- Stops a small gear motor from sliding back out of its pocket in a robot's floor, and relieves the motor's two leads, each 1.1 mm thick.
- Motor's rear face: 10 wide, 12 high, its axis 6.1 above the floor. A 5 mm boss stands out 1.2 mm on the axis. Two solder tags, 1.8 wide and 3 long, stand 4 mm above and below it.
- The motor lies in a channel 10.3 wide, whose walls can take grooves up to 2 mm deep.
- After fitting, a plate closes the channel 14 mm above the floor, from 3.1 mm beside the axis to the end wall.
- Push from the motor: 2.4 N, with the robot lying on its side.
- It goes in from above and must come out again for a motor change.
- The motor's brush end gets warm.
- 40 a year.

Boss and tags occupy the middle of the motor's rear face, so I make a fork that bears on the can's two edges. It is 2.4 mm thick with a 7.6 mm slot, and the slot's top at 11.8 mm clears the upper tag.

The fork is 12 mm wide and slides down grooves about 1 mm deep in the channel's walls, which take the motor's push. Each prong ends in a barb that clicks 0.6 mm past its groove's side, into a notch about 1.7 mm deep in the wall. A prong 2.2 mm wide bending over about 9.7 mm strains 1.5 x 2.2 x 0.6 / 9.7² = 2 %. That and the warmth call for PETG, printed flat and solid so that the prongs bend along the layers.

The barbs' backs are ramped at 55 degrees, so the keeper holds firmly yet pulls out. The shoulders stand 13.8 mm high. The closing plate covers only the one by the end wall, 0.2 above it. That is enough to trap the keeper, since the grooves keep it from tilting. Only a narrow tab passes beside the plate. Its 2.8 mm eye guides the leads and takes a hook for removal. By itself it doesn't relieve them: two 1.1 mm leads slide through, and a pull would reach the solder tags. So the leads must be knotted together between tags and eye; the knot, at least 3 x 1.1 = 3.3 mm thick, can't pass.

The model, in CadQuery:

```python
"""Motor keeper. A fork that clicks in behind the motor, clear of its tags. The module plate above traps it; without that it pulls out by its eye."""

import math
import cadquery as cq

LOCATE = 0.1
LEAD_IN = 0.4
CATCH = 0.6  # how far each barb reaches past the side of its groove
HOLD_RAMP = 1 / math.tan(math.radians(55))  # run per rise on the back of a catch that holds firmly, yet lets go by hand
KEEPER_T, KEEPER_W, KEEPER_H, KEEPER_PRONG, KEEPER_BRIDGE = 2.4, 12, 13.8, 2.2, 2
KEEPER_CLICK_Z = 2.1
RELIEF_TAB, RELIEF_D, RELIEF_Z = 5.4, 2.8, 18  # the eye on a keeper: it guides the motor's leads and stops the knot that relieves them, and takes a hook to pull the keeper out


def keeper_outline(wider=0.0, play=0.0):
    """The motor keeper seen along the motor, tips on y = 0; wider and with play, it is the keeper's seat."""
    half = KEEPER_W / 2 + wider
    tip = half + LOCATE + CATCH
    side = [
        (KEEPER_W / 2 - LEAD_IN + 2 * play, 0),
        (tip, KEEPER_CLICK_Z - 0.6 - play),
        (tip, KEEPER_CLICK_Z + play),
        (half, KEEPER_CLICK_Z + play + (tip - half) * HOLD_RAMP),
        (half, KEEPER_H + 4 * play),
    ]
    return cq.Workplane("XY").polyline(side + [(-x, y) for x, y in reversed(side)]).close()


eye = (
    cq.Workplane("XY", origin=(0, RELIEF_Z, 0))
    .circle(RELIEF_TAB / 2)
    .extrude(KEEPER_T / 2, both=True)
    .moveTo(0, -(RELIEF_Z - KEEPER_H) / 2)
    .rect(RELIEF_TAB, RELIEF_Z - KEEPER_H)
    .extrude(KEEPER_T / 2, both=True)
    .moveTo(0, 0)
    .circle(RELIEF_D / 2)
    .extrude(KEEPER_T, both=True, combine="cut")
)
slot = (
    cq.Workplane("XY")
    .box(KEEPER_W - 2 * KEEPER_PRONG, 2 * (KEEPER_H - KEEPER_BRIDGE), 2 * KEEPER_T)
    .edges("|Z")
    .fillet(1)
)
keeper = keeper_outline().extrude(KEEPER_T / 2, both=True).union(eye).cut(slot)

result = keeper
```
